Needed at 600 a year: the disc between a robot joint's reducer and the arm link that it turns. Datum: the link's face; plus is toward the reducer.

- Link: Ø100 register, 3.5 deep; twelve M6 threads on a 158 circle; a Ø6.02 hole, 8 deep, for a Ø6 dowel, 64 from the centre, midway between two screws.
- Reducer: output ring Ø170, 34 long, bore Ø100, with the same twelve holes. The screws pass through ring and disc into the link.
- A hollow cable tube, Ø32.04 outside at its seat, must be held firmly and squarely in the centre. It turns with the link.
- A rubber lip seal, bore Ø170, sits round the rim from 1.5 to 5. The housing's bore round it is Ø173.
- The disc must also close the reducer's grease space.
- Torque: 586 N m rated, 841 N m peak, both ways.

Everything here is concentric, so the disc is turned from 6061-T6 bar, then drilled and reamed. It is Ø170, like the ring it backs, and 10 mm thick, which leaves a full seat for the seal and metal under every screw.

Two low registers do the centring: Ø99.94, 3 mm high, in the link, and the same diameter, 2 mm high, in the reducer. The link's recess is 0.5 mm deeper than the register, so the disc bears on its outer face alone.

Torque passes by friction. With 10 kN in each screw, 12 x 10 kN x 0.15 x 79 mm gives about 1,420 N m, above the 841 peak. The dowel therefore only sets the angle; its hole is 0.02 mm tight so that it stays in the disc.

The registers also thicken the centre to 15 mm. That gives the pressed-in cable tube a long grip, which keeps it square and seals the grease in.

The model, in OpenSCAD:

```openscad
// Output flange 40.

$fn = 96;

PRESS = 0.02;  // interference of a press fit
PILOT = 0.06;  // play of a pilot, off the shaft
LEAD = 0.5;  // lead-in chamfer
CLEAR = 6.6;  // M6

flange_t = 10;  // output flange
spigot = 100;  // its pilot in the next link
dowel = 6;
dowel_r = 64;
tube = 32;  // cable tube: outside
ring_d = 170;  // reducer's output ring
ring_pcd = 158;  // its bolt circle
ring_screws = 12;
flex_d = 102;  // flexspline

SPIGOT_H = 3;
eps = 0.01;

module holes(spots, d, z0, z1) {
    for (p = spots)
        translate([p[0], p[1], z0 - eps])
            cylinder(d = d, h = z1 - z0 + 2 * eps);
}

// n spots on a bolt circle; they straddle the x axis.
function polar(pcd, n) =
    [for (k = [0 : n - 1]) let (a = 180 / n + 360 * k / n) pcd / 2 * [cos(a), sin(a)]];

// Half section of the flange: radius, z.
module section() {
    bore_r = tube / 2;
    spigot_r = (spigot - PILOT) / 2;
    rim_r = ring_d / 2;
    inner_r = (flex_d - 2 - PILOT) / 2;
    top = flange_t + 2;

    polygon([
        [bore_r, -SPIGOT_H + LEAD],
        [bore_r + LEAD, -SPIGOT_H],
        [spigot_r - LEAD, -SPIGOT_H],
        [spigot_r, -SPIGOT_H + LEAD],
        [spigot_r, 0],
        [rim_r - LEAD, 0],
        [rim_r, LEAD],
        [rim_r, flange_t - LEAD],
        [rim_r - LEAD, flange_t],
        [inner_r, flange_t],
        [inner_r, top - LEAD],
        [inner_r - LEAD, top],
        [bore_r + LEAD, top],
        [bore_r, top - LEAD]
    ]);
}

module output_flange() {
    difference() {
        rotate_extrude($fn = 360) section();
        holes(polar(ring_pcd, ring_screws), CLEAR, 0, flange_t);
        holes([[0, dowel_r]], dowel - PRESS, 0, flange_t);
    }
}

output_flange();
```
